- Locks a cabinet door behind its frame by a quarter turn, and pulls it the last 3 mm onto a foam gasket.
- Datum: the spindle's axis. The spindle ends in a square of 8 mm, 3.8 mm long, with an M5 thread for a screw and a 15 mm washer.
- The frame's edge is 65 mm to the right of the axis, rounded by 3 mm at the rear. From there the frame runs 43 mm to a side wall, and its rear face is level with the start of the square.
- Open, the cam points up; it closes clockwise, seen from the front. When open, nothing may reach past the frame's edge.
- The gasket pushes back with about 40 N at the latch; a pull on the shut door adds up to 60 N. The hand turns with about 1.5 N m.
- Indoors, dry; steel slides on painted steel.
- 600 a year.

The cam must reach past 65 mm, so I make it 75 mm long, which laps the frame by 10 mm. It is 4 mm S235: just thicker than the 3.8 mm square, so the washer clamps the cam and not the spindle's end.

To pull the door in, the leading edge is bent back by 8° over 34 mm. That gives 4.7 mm of lead for the 3 mm needed. With the cam open the ramp points at the frame and ends 49 mm from the axis, 16 mm short of the edge.

The hub is 40 mm across and tapers to a 22 mm tip. Across the 8.2 mm square hole 31.8 mm of width is left: 100 N x 75 mm / (31.8 x 4² / 6) is 88 MPa, well below yield.

It is laser cut, the ramp is bent on the brake, and the edges are tumbled before zinc plating so that they slide over the paint.

The part in FreeCAD (millimetres):

```python
"""Latch cam. Its leading edge is bent into a ramp, which draws the door onto the gasket."""

import math

import FreeCAD as App
import Part
from FreeCAD import Vector

SPINDLE_SQUARE = 8
CAM_T, CAM_W, CAM_HUB, CAM_TAPER, CAM_REACH, CAM_RAMP, CAM_RAMP_ANGLE = 4, 22, 40, 10, 75, 34, 8


def outline_face(edges):
    return Part.Face(Part.Wire([e.toShape() for e in edges]))


taper, ramp_angle = math.radians(CAM_TAPER), math.radians(CAM_RAMP_ANGLE)
neck = CAM_REACH - CAM_W

# Flat cam with its hub, one corner rounded
flank = Vector(CAM_HUB / 2 * math.sin(taper), CAM_HUB / 2 * math.cos(taper), 0)
flank_low = Vector(flank.x, -flank.y, 0)
neck_low = Vector(neck, -CAM_W / 2, 0)
end_low = Vector(CAM_REACH, -CAM_W / 2, 0)
corner = Vector(CAM_REACH - CAM_T, CAM_W / 2 - CAM_T, 0)
corner_start = corner + Vector(CAM_T, 0, 0)
corner_mid = corner + Vector(CAM_T * math.sqrt(0.5), CAM_T * math.sqrt(0.5), 0)
corner_end = corner + Vector(0, CAM_T, 0)
neck_high = Vector(neck, CAM_W / 2, 0)

outline = outline_face([
    Part.Arc(flank, Vector(-CAM_HUB / 2, 0, 0), flank_low),
    Part.LineSegment(flank_low, neck_low),
    Part.LineSegment(neck_low, end_low),
    Part.LineSegment(end_low, corner_start),
    Part.Arc(corner_start, corner_mid, corner_end),
    Part.LineSegment(corner_end, neck_high),
    Part.LineSegment(neck_high, flank),
])
cam = outline.extrude(Vector(0, 0, -CAM_T))

# Bent sheet of the ramp, drawn across the cam at its neck
knee = Vector(neck, -CAM_W / 2 - CAM_T, 0)
tip = knee + Vector(0, -CAM_RAMP * math.cos(ramp_angle), -CAM_RAMP * math.sin(ramp_angle))
tip_low = tip + Vector(0, CAM_T * math.sin(ramp_angle), -CAM_T * math.cos(ramp_angle))
bend = knee + Vector(0, 2 * CAM_T * math.tan(ramp_angle / 2), -2 * CAM_T)


def on_bend(radius, angle):
    """The point of the bend at a radius and at an angle from its start."""
    return bend + Vector(0, -radius * math.sin(angle), radius * math.cos(angle))


outside = [on_bend(2 * CAM_T, a) for a in (0, ramp_angle / 2, ramp_angle)]
inside = [on_bend(CAM_T, a) for a in (ramp_angle, ramp_angle / 2, 0)]
start, start_low = Vector(neck, 0, 0), Vector(neck, 0, -CAM_T)

section = outline_face([
    Part.LineSegment(start, outside[0]),
    Part.Arc(*outside),
    Part.LineSegment(outside[2], tip),
    Part.LineSegment(tip, tip_low),
    Part.LineSegment(tip_low, inside[0]),
    Part.Arc(*inside),
    Part.LineSegment(inside[2], start_low),
    Part.LineSegment(start_low, start),
])
ramp = section.extrude(Vector(CAM_W, 0, 0))

square = SPINDLE_SQUARE + 0.2
spindle = Part.makeBox(square, square, CAM_T + 2, Vector(-square / 2, -square / 2, -CAM_T - 1))

result = cam.fuse(ramp).cut(spindle).removeSplitter()
Part.show(result)
```
